- Turns to move two nuts apart or together by equal amounts; they must keep their grip when the drive stops.
- Datum: midway between the nuts; +x is the belt end; mm.
- Nuts: trapezoidal 12 x 2.5, bore 9.5, right-hand at +x, left-hand at −x; each sweeps |x| 5.5 to 61.8.
- Spacers, bore 9.1, at |x| 63 to 66; ball bearings 9 x 26 x 8 at |x| 66 to 74.
- At +x: M8 x 0.75 lock nut, x 74 to 78; pulley, bore 6, hub from x 78.5, two M3 set screws at x 84, a quarter-turn apart, the first on a flat.
- At −x: DIN 471 circlip outside the bearing.
- Room: x −82 to 90. Both ends must turn with a screwdriver through 7 mm holes.
- Loads: 0.45 N m, 180 N at each nut. Greased, indoors, 1,500 a year.

Everything on this shaft is concentric, so it is turned from 420 stainless, then hardened and ground. The threads are hard-chromed against galling.

Each thread is the mirror image of the other, so the nuts stay centred. They meet at a plain relief 9 mm in diameter and 8 mm long. The 2.5 mm lead gives an angle of 4.2 degrees, below the 5.9 degrees of a greased thread at a friction of 0.10, so the nuts can't drive it back.

Diameters step down from the threads outward. The journals are 9.008 mm for a light press in the bearings, and the nuts, bored 9.5, pass over them. The right journal ends 0.5 mm inside its bearing, so the lock nut clamps the ring and not the shaft. The pulley has its own shoulder and a 0.5 mm flat. There 0.45 N m on about 5.5 mm of steel makes 14 MPa. Each end has a slot 1.2 mm wide.

The model, in CadQuery:

```python
"""Slide shaft. Along Z: the right-hand thread and the pulley lie toward +Z. Each thread is the other's mirror image, which centres the fingers."""

import math
import cadquery as cq

LEAD_IN = 0.3
LEFT, RIGHT = -82, 90
THREAD_D, THREAD_ROOT, LEAD, THREAD_ANGLE = 12, 9.2, 2.5, 30
SHAFT_GROOVE = 1.0
THREAD_FROM, THREAD_TO, RELIEF_D = 4, 63, 9
JOURNAL_D = 9.008
END_D = 8.98
LOCK_D = 8
LOCK_DRAW, LOCK_RELIEF_D, LOCK_RELIEF_W = 0.5, 6.8, 1.2  # the right journal ends so far inside its bearing's inner ring, at the thread's relief
PULLEY_SEAT_D = 5.98
SHAFT_LEFT, SHAFT_RIGHT = LEFT + 0.5, RIGHT - 0.5
KERF_W, KERF_DEEP = 1.2, 2  # screwdriver slot of the manual override
FLAT_DEEP, FLAT_W = 0.5, 5
BUSH_L = 3
BEARING_W = 8
BEARING_X = THREAD_TO + BUSH_L
CLIP_GROOVE_D = 8.6
CLIP_GROOVE_W = 1.1
BELT_X = 84
PULLEY_W = 7
HUB_L = 2
JOURNAL_END, PULLEY_SHOULDER = BEARING_X + BEARING_W - LOCK_DRAW, BELT_X - PULLEY_W / 2 - HUB_L


def thread_turn(root_d, open_d, root_width, left):
    """One turn of a trapezoidal groove about Z, starting at +X and z = 0."""
    mouth = root_width + abs(open_d - root_d) * math.tan(math.radians(THREAD_ANGLE / 2))
    corners = [(root_d / 2, -root_width / 2), (open_d / 2, -mouth / 2), (open_d / 2, mouth / 2), (root_d / 2, root_width / 2)]
    path = cq.Wire.makeHelix(LEAD, LEAD, root_d / 2, lefthand=left)
    return cq.Workplane("XZ").polyline(corners).close().sweep(path, isFrenet=True, transition="transformed", clean=False)


seat_end, crest = BEARING_X + BEARING_W, THREAD_D / 2
thread = [(RELIEF_D / 2, THREAD_FROM), (crest, THREAD_FROM + (THREAD_D - RELIEF_D) / 2), (crest, THREAD_TO - 0.5), (crest - 0.5, THREAD_TO), (JOURNAL_D / 2, THREAD_TO)]
right = [(JOURNAL_D / 2, JOURNAL_END - LEAD_IN), (JOURNAL_D / 2 - LEAD_IN, JOURNAL_END), (LOCK_RELIEF_D / 2, JOURNAL_END), (LOCK_RELIEF_D / 2, JOURNAL_END + LOCK_RELIEF_W),
         (LOCK_D / 2, JOURNAL_END + LOCK_RELIEF_W), (LOCK_D / 2, PULLEY_SHOULDER - 0.5), (LOCK_D / 2 - 0.5, PULLEY_SHOULDER), (PULLEY_SEAT_D / 2, PULLEY_SHOULDER),
         (PULLEY_SEAT_D / 2, SHAFT_RIGHT - 0.5), (PULLEY_SEAT_D / 2 - 0.5, SHAFT_RIGHT), (0, SHAFT_RIGHT)]
left = [(JOURNAL_D / 2, seat_end), (CLIP_GROOVE_D / 2, seat_end), (CLIP_GROOVE_D / 2, seat_end + CLIP_GROOVE_W), (END_D / 2, seat_end + CLIP_GROOVE_W),
        (END_D / 2, -SHAFT_LEFT - 0.5), (END_D / 2 - 0.5, -SHAFT_LEFT), (0, -SHAFT_LEFT)]
turns = range(math.floor(THREAD_FROM / LEAD), math.ceil(THREAD_TO / LEAD))

shaft = (
    cq.Workplane("XZ")
    .polyline([(r, -z) for r, z in reversed(thread + left)] + thread + right)
    .close()
    .revolve(360, (0, 0, 0), (0, 1, 0))
)
for hand, starts in ((False, [k * LEAD for k in turns]), (True, [-(k + 1) * LEAD for k in turns])):
    groove = thread_turn(THREAD_ROOT, THREAD_D + 0.4, SHAFT_GROOVE, hand).val()
    for alternate in (starts[::2], starts[1::2]):
        grooves = cq.Workplane().newObject([groove.translate(cq.Vector(0, 0, z)) for z in alternate])
        shaft = shaft.cut(grooves, clean=False)

flat = cq.Workplane().box(PULLEY_SEAT_D, 2 * FLAT_DEEP, FLAT_W).translate((0, PULLEY_SEAT_D / 2, BELT_X))
kerfs = cq.Workplane().pushPoints([(0, 0, SHAFT_LEFT), (0, 0, SHAFT_RIGHT)]).box(THREAD_D, KERF_W, 2 * KERF_DEEP)

result = shaft.cut(flat).cut(kerfs)
```
